This is the left foot of a walking solar toy, 200,000 a year, which children assemble and take apart by hand. Sizes run outward from the toy's middle plane, and back from the ankle axis, which lies 14 mm above the floor. The leg ends in an eye of 4.7 mm bore, 6.8 mm wide, that fills 13.4 to 17.7 mm. It must swing freely and stop at 6.5 degrees each way. Outside it runs a driven wheel, 28 mm across, from 18 to 26.2 mm, with a 3.9 mm bore 7.5 mm long. The cam wheel that drives it is as large. Its toothed rim fills 13 to 21.2 mm and turns about 27 mm above the ankle axis, and the foot must stay under it. Two rollers, 7.8 mm across and 2 wide on 1.7 x 8.8 mm pins, steady the foot 20 mm ahead and 22 behind, but the wheel must keep the weight. Allow 10 N down through the leg. Stay 6 mm clear of the middle plane. The kit also builds other toys, one of them a beetle, so the foot has two fittings that the walking toy leaves free. One is a socket in its top, 12.8 to 15.3 mm out and 5.5 to 8.5 back, down to 12 mm above the floor. The other is a 2.8 mm pin on its inner side, 17.6 mm back and 9 mm above the floor, that reaches in to 7.3 mm.

One ABS moulding carries everything, hollow with 1.2 mm walls. The axle is stepped. It is 4.6 mm across under the leg's eye and 3.8 under the wheel, with a shoulder between them at 17.9 mm. Its end is split, with barbs 4.4 mm over their tips: the eye passes over them and the wheel snaps behind them. With 10 N at the wheel's middle, 3.5 mm from the slit's root, the bending stress there is about 13 MPa.

The eye stands in a slot 7 mm wide at axle height. Above it the slot's faces lean 4.8 degrees at the front and 5.9 at the rear, so that with the joint's play the leg stops at 6.5.

Each roller's pin snaps up past two sprung fingers. Its slot lets it rise 0.4 mm before it bears, so the wheel keeps the weight. The sole is 2 mm off the floor.

The model, in FreeCAD:

```python
"""Left foot."""

import math
import FreeCAD as App
import Part
from FreeCAD import Vector

WALL = 1.2
DRAFT, LEAST_DRAFT = 1, 0.7
PLAY, SLIP = 0.2, 0.1  # on the diameter: loose running fits; gear bores, axles, and pegs and tabs that only locate
LEAD_IN = 0.3  # lead-in chamfers
BLEND = 0.6  # outside edges
BARB, BARB_WIDTH, BARB_BACK, BARB_CREST = 0.25, 1.4, 55, 0.3  # the barb stands so far beyond the bore that it holds
WHEEL_TEETH = 38
WHEEL_MODULE = 0.7
WHEEL_R = WHEEL_MODULE * (WHEEL_TEETH + 2) / 2
LINK_WIDTH = 6.8
WHEEL_WIDTH = 8.2
WHEEL_DISH = 0.7
TREAD_RIB = 0.6
CAM_WHEEL_X, TREAD_GAP = 13, 0.6  # the gap lets a foot wheel lean in its play, clear of the other's rib
FOOT_WHEEL_X = CAM_WHEEL_X + (WHEEL_WIDTH + TREAD_RIB) / 2 + TREAD_GAP  # its inner row meshes with the cam wheel's outer one
FOOT_IN, RIDGE_X, INSTEP_X, SOLE, ARCH = 9.6, 13.2, 16.9, 2, 3.7
TOE_PLAN = [((FOOT_IN, -23.8), (17, -26.4)), (24.2, -23.8), (25.4, -11.5), (INSTEP_X, -11.5)]
FORE_PLAN = [*TOE_PLAN, (INSTEP_X, -2), (12, -2), (12, 3.5), (FOOT_IN, 3.5)]
FORE_SIDE = [(-28, -4), (5, -4), (5, 10.8), (-1, 15.3), ((-4.6, 17), (-16, 12.7)), (-28, 5.2)]
HEEL_OUT, HEEL_END = 21.7, 24.4  # the heel reaches so far back that the leaning torso doesn't lift a wheel
HEEL_PLAN = [(FOOT_IN, 4.3), (INSTEP_X, 4.3), (INSTEP_X, 11.9), (HEEL_OUT, 11.9), (HEEL_OUT, HEEL_END), (10.6, HEEL_END), (FOOT_IN, 19.8)]
HEEL_SIDE = [(3, -4), (25, -4), (25, 8), (12, 17), (3, 11.6)]
TOWER_PLAN = [(11, -5), (14, -5), (14, 2), (INSTEP_X, 2), (INSTEP_X, 13.2), (11, 13.2)]
TOWER_SIDE = [(-6, -4), (14, -4), (14, 14.5), (9, 22.3), (0, 22), (-3.5, 19.5), (-6, 14.5)]
STOP_FACES = (4.8, 5.9)  # lean of the ankle's stops, front and rear: with its play the leg meets them at 6.5 degrees
ARCH_LINE = [(-15, SOLE), (-14, ARCH), (11.5, ARCH), (12.5, SOLE)]
WHEEL_BAY = [(-17, 15.6), (-10.2, 2), (10.2, 2), (17, 15.6), (17, 24), (-17, 24)]
ANKLE_D, AXLE_D, AXLE_END, SLIT_WIDTH, SLIT_DEPTH = 4.6, 3.8, 27.8, 1.1, 9.2
HEEL_PIN, HEEL_PIN_D, HEEL_PIN_END = (17.6, 9), 2.8, 7.3
ROLLER_D, ROLLER_WIDTH, ROLLER_PIN_D, ROLLER_PIN = 7.8, 2, 1.7, 8.8
ROLLER_FLOAT = 0.4  # the rollers lift so far before they bear, so the wheels keep their grip
ROLLER_CATCH, ROLLER_FINGER, FINGER_ROOT, FINGER_GAP, LIP_Z = 0.3, (1.2, 1.1), 9.4, 1, 2.9
TOE_ROLLER, HEEL_ROLLER = (16.9, -20), (16, 22)
CROSS, CROSS_ARMS = (5.8, 2.5), (4.1, 2.8)  # the slot along the roller's pin, and across it toward the foot's end and its middle
FOOT_SOCKET, SOCKET_FLOOR, HEEL_ROOF = (12.8, 15.3, 5.5, 8.5), 12, 17.4
FOOT_CORNER, HEEL_BLEND, FOOT_TOP = 0.8, 0.4, 24


def box(x0, x1, y0, y1):
    return [(x0, y0), (x1, y0), (x1, y1), (x0, y1)]


def oblong(length, width, at=(0, 0)):
    return box(at[0] - length / 2, at[0] + length / 2, at[1] - width / 2, at[1] + width / 2)


ROLLER_ROOF = ROLLER_D + ROLLER_FLOAT + PLAY
WHEEL_FACE = WHEEL_WIDTH - WHEEL_DISH
AXLE_CATCH = FOOT_WHEEL_X + WHEEL_FACE + SLIP


def normal(side, at):
    """The way into the outline, square to a side (start, end, circle)."""
    start, end, circle = side
    way = circle.Center - at if circle else Vector(start.y - end.y, end.x - start.x, 0)
    return way.normalize()


def meeting(first, second, inset):
    """The corner of two sides, each moved inward."""
    corner = first[1]
    if first[2] or second[2]:
        line, circle = (second, first[2]) if first[2] else (first, second[2])
        n = normal(line, corner)
        foot = circle.Center + n * (inset - (circle.Center - corner).dot(n))
        reach = math.sqrt((circle.Radius - inset) ** 2 - (foot - circle.Center).Length ** 2)
        along = Vector(-n.y, n.x, 0) * reach
        return min((foot + along, foot - along), key=lambda p: (p - corner).Length)
    a, b = normal(first, corner), normal(second, corner)
    return corner + (a + b) * (inset / (1 + a.dot(b)))


def outline(points, radius=0, inset=0):
    """A closed wire of corners. An entry (corner, point) leaves its corner on an arc through that point."""
    corners = [p if isinstance(p[0], tuple) else (p, None) for p in points]
    if sum(a[0] * b[1] - b[0] * a[1] for (a, _), (b, _) in zip(corners, corners[1:] + corners[:1])) < 0:
        corners = corners[::-1]  # only outlines without arcs come clockwise
    sides = []
    for (start, through), (end, _) in zip(corners, corners[1:] + corners[:1]):
        start, end = Vector(*start, 0), Vector(*end, 0)
        sides.append((start, end, Part.Arc(start, Vector(*through, 0), end).toShape().Curve if through else None))
    bends = []  # each corner's rounding: its start, middle and end
    for first, second in zip(sides[-1:] + sides[:-1], sides):
        corner = second[0]
        convex = normal(first, corner).cross(normal(second, corner)).z > 0
        r = radius if convex else -radius
        centre = meeting(first, second, inset + r)
        a, b = normal(first, centre), normal(second, centre)
        bends.append([centre - way * r for way in (a, (a + b).normalize(), b)])
    edges = []
    for bend, after, (_, _, circle) in zip(bends, bends[1:] + bends[:1], sides):
        if radius:
            edges.append(Part.Arc(*bend).toShape())
        start, end = bend[2], after[0]
        if circle:
            way = ((start + end) * 0.5 - circle.Center).normalize()
            edges.append(Part.Arc(start, circle.Center + way * (circle.Radius - inset), end).toShape())
        else:
            edges.append(Part.LineSegment(start, end).toShape())
    return Part.Wire(edges)


def tiers(points, levels, radius=0):
    """A ruled loft of one outline through (height, inset) levels."""
    return Part.makeLoft([outline(points, radius, inset).translated(Vector(0, 0, z)) for z, inset in levels], True, True)


def slope(height, draft=DRAFT):
    return abs(height) * math.tan(math.radians(draft))


def block(points, start, end, radius=0, inset=0, draft=DRAFT):
    """A prism along Z that narrows toward its end."""
    return tiers(points, [(start, inset), (end, inset + slope(end - start, draft))], radius)


YZ = App.Placement(Vector(0, 0, 0), App.Rotation(Vector(1, 1, 1), 120))
LEANING = App.Placement(Vector(0, 0, 0), App.Rotation(Vector(0, 1, 0), -DRAFT)) * YZ


def across(points, plane=YZ, start=-40, end=40, inset=0):
    face = Part.Face(outline(points, 0, inset)).translated(Vector(0, 0, start))
    return face.extrude(Vector(0, 0, end - start)).transformed(plane.toMatrix())


def rounds(at, profile):
    """A turned shape along X, from (diameter, height) rows."""
    rows = [(0, profile[0][1]), *profile, (0, profile[-1][1]), (0, profile[0][1])]
    face = Part.Face(Part.makePolygon([Vector(x, at[0] + d / 2, at[1]) for d, x in rows]))
    return face.revolve(Vector(0, at[0], at[1]), Vector(1, 0, 0), 360)


def barb_crest(catch):
    return catch + BARB / math.tan(math.radians(BARB_BACK))


def barb_rows(bore_d, catch, tip):
    """A barb as (diameter, height) rows: a steep back that a pull cams in, and a long lead-in."""
    return [(bore_d, catch), (bore_d + 2 * BARB, barb_crest(catch)), (bore_d + 2 * BARB, barb_crest(catch) + BARB_CREST), (bore_d - 3 * LEAD_IN, tip)]


def faces_up(face):
    u0, u1, v0, v1 = face.ParameterRange
    return face.normalAt((u0 + u1) / 2, (v0 + v1) / 2).z > 0.3


def carved(plan, side, blend=0, inset=0):
    """A plan, drafted upward and cut to a side view. With an inset it is the room inside, open below."""
    body = block(plan, SOLE - 3 * bool(inset), FOOT_TOP, FOOT_CORNER * bool(blend), inset)
    body = body.common(across(side, inset=inset)).Solids[0]
    if blend:
        top = Part.Compound([face for face in body.Faces if faces_up(face)])
        body = body.makeFillet(blend, top.Edges)
    return body


def inward(at):
    """The way along Y from a roller to the foot's middle."""
    return 1 if at[1] < 0 else -1


def by_roller(at, points):
    """Points given across from a roller, and from it toward the foot's middle."""
    return [(at[0] + u, at[1] + inward(at) * v) for u, v in points]


def foot_rooms(inset):
    """The hollows of toe, instep and heel, round the rollers' housings."""
    housing = ROLLER_WIDTH / 2 + 0.3 + 0.85 * inset
    rooms = carved([*TOE_PLAN, (INSTEP_X, -3.8), (FOOT_IN, -3.8)], FORE_SIDE, 0, inset)
    rooms = rooms.fuse(carved([(FOOT_IN, HEEL_PLAN[3][1]), *HEEL_PLAN[3:]], HEEL_SIDE, 0, inset))
    rooms = rooms.cut(across(WHEEL_BAY, LEANING, INSTEP_X - inset, 40, -inset))
    for at in (TOE_ROLLER, HEEL_ROLLER):
        for points in (oblong(30, CROSS[1] + 1.6 * inset), box(-housing, housing, -ROLLER_D, 0)):
            rooms = rooms.cut(block(by_roller(at, points), 14, -2, draft=LEAST_DRAFT))
    rooms = rooms.fuse(block(box(FOOT_IN, INSTEP_X, HEEL_PLAN[0][1], TOWER_PLAN[-1][1]), 0, SOCKET_FLOOR - inset, 0.5, inset))
    rooms = rooms.fuse(block(box(TOWER_PLAN[0][0], INSTEP_X, FOOT_SOCKET[3], TOWER_PLAN[-1][1]), 0, HEEL_ROOF - inset, 0.3, inset + 0.1))
    return rooms.removeSplitter()


def roller_pocket(at):
    return block(oblong(ROLLER_WIDTH + 2 * PLAY, ROLLER_D + 2 * PLAY, at), ROLLER_ROOF, 0, draft=-DRAFT)


def finger_room(at):
    wide, back = ROLLER_WIDTH / 2 + PLAY + ROLLER_FINGER[0] + FINGER_GAP, CROSS[1] / 2 + ROLLER_FINGER[1] + FINGER_GAP
    return block(by_roller(at, box(-wide, wide, ROLLER_PIN_D / 2, back)), FINGER_ROOT, 0, draft=-LEAST_DRAFT)


def cross_window(at):
    wide = ROLLER_WIDTH / 2 + PLAY
    return [block(oblong(*CROSS, at), LIP_Z, 20, draft=-DRAFT),
            block(by_roller(at, box(-wide, wide, -CROSS_ARMS[0], CROSS_ARMS[1])), ROLLER_ROOF, 20, draft=-DRAFT)]


def roller_seat(foot, at):
    """A cross slot: the roller's pin bears in a cheek at each end, and two sprung fingers keep it from dropping out."""
    half, wide = ROLLER_PIN_D / 2 + PLAY / 2, ROLLER_WIDTH / 2 + PLAY
    face, back = CROSS[1] / 2, CROSS[1] / 2 + ROLLER_FINGER[1]
    lip = ROLLER_PIN_D - half - ROLLER_CATCH
    foot = foot.cut(block(by_roller(at, oblong(ROLLER_PIN + 2 * PLAY, 2 * half)), ROLLER_D / 2 + ROLLER_PIN_D / 2 + ROLLER_FLOAT, 0, draft=0))
    foot = foot.cut(finger_room(at))
    side = [(back - slope(FINGER_ROOT - SOLE), SOLE), (back, FINGER_ROOT + 0.1), (face - 0.1, FINGER_ROOT + 0.1), (face - 0.1, LIP_Z), (lip, LIP_Z), (lip, LIP_Z - 0.2), (half + 0.1, SOLE)]
    for way in (-1, 1):
        start, end = sorted(at[0] + way * u for u in (wide - 0.1, wide + ROLLER_FINGER[0]))
        foot = foot.fuse(across([(at[1] + inward(at) * v, z) for v, z in side], YZ, start, end))
    for room in (*cross_window(at), roller_pocket(at)):
        foot = foot.cut(room)
    return foot.removeSplitter()


def make_left_foot():
    gap = LINK_WIDTH / 2 + PLAY / 2
    axle, rise = (0, WHEEL_R), FOOT_TOP - WHEEL_R
    barbs = rounds(axle, [(AXLE_D - SLIP, AXLE_CATCH - SLIP), *barb_rows(AXLE_D + SLIP, AXLE_CATCH, AXLE_END)])
    barbs = barbs.common(block(box(AXLE_CATCH - 1, AXLE_END + 1, -AXLE_D, AXLE_D), WHEEL_R - BARB_WIDTH / 2, WHEEL_R + BARB_WIDTH / 2, draft=0))

    foot = carved(FORE_PLAN, FORE_SIDE, BLEND)
    foot = foot.fuse(carved(HEEL_PLAN, HEEL_SIDE, HEEL_BLEND))
    foot = foot.fuse(carved(TOWER_PLAN, TOWER_SIDE, BLEND)).removeSplitter()
    foot = foot.cut(across(WHEEL_BAY, LEANING, INSTEP_X - 0.05, 40))
    foot = foot.cut(across(ARCH_LINE))
    # the link's eye stands in a waisted slot, whose faces stop the ankle
    slot = [(0, RIDGE_X - slope(WHEEL_R), -gap - slope(WHEEL_R), gap + slope(WHEEL_R)), (WHEEL_R, RIDGE_X, -gap, gap),
            (FOOT_TOP, RIDGE_X - slope(rise), -gap - slope(rise, STOP_FACES[0]), gap + slope(rise, STOP_FACES[1]))]
    foot = foot.cut(Part.makeLoft([outline(box(x, 30, front, rear)).translated(Vector(0, 0, z)) for z, x, front, rear in slot], True, True))
    foot = foot.cut(foot_rooms(WALL))
    foot = foot.cut(block(box(*FOOT_SOCKET), FOOT_TOP, SOCKET_FLOOR))  # socket, for the beetle build
    for at in (TOE_ROLLER, HEEL_ROLLER):
        foot = roller_seat(foot, at)
    # split axle: the link's eye passes over its barb, and the wheel snaps behind it
    shoulder = FOOT_WHEEL_X - SLIP
    foot = foot.fuse(rounds(axle, [(ANKLE_D, RIDGE_X - 0.8), (ANKLE_D, shoulder), (AXLE_D, shoulder), (AXLE_D, AXLE_END - LEAD_IN), (AXLE_D - 2 * LEAD_IN, AXLE_END)]))
    foot = foot.fuse(barbs).removeSplitter()
    foot = foot.cut(tiers(box(AXLE_END - SLIT_DEPTH, 30, -SLIT_WIDTH / 2, SLIT_WIDTH / 2), [(WHEEL_R - 3, -slope(3)), (WHEEL_R, 0), (WHEEL_R + 3, -slope(3))]))
    foot = foot.fuse(rounds(HEEL_PIN, [(HEEL_PIN_D, FOOT_IN + 1), (HEEL_PIN_D, HEEL_PIN_END + LEAD_IN), (HEEL_PIN_D - 2 * LEAD_IN, HEEL_PIN_END)]))
    return foot.removeSplitter()


result = make_left_foot()
Part.show(result)
```
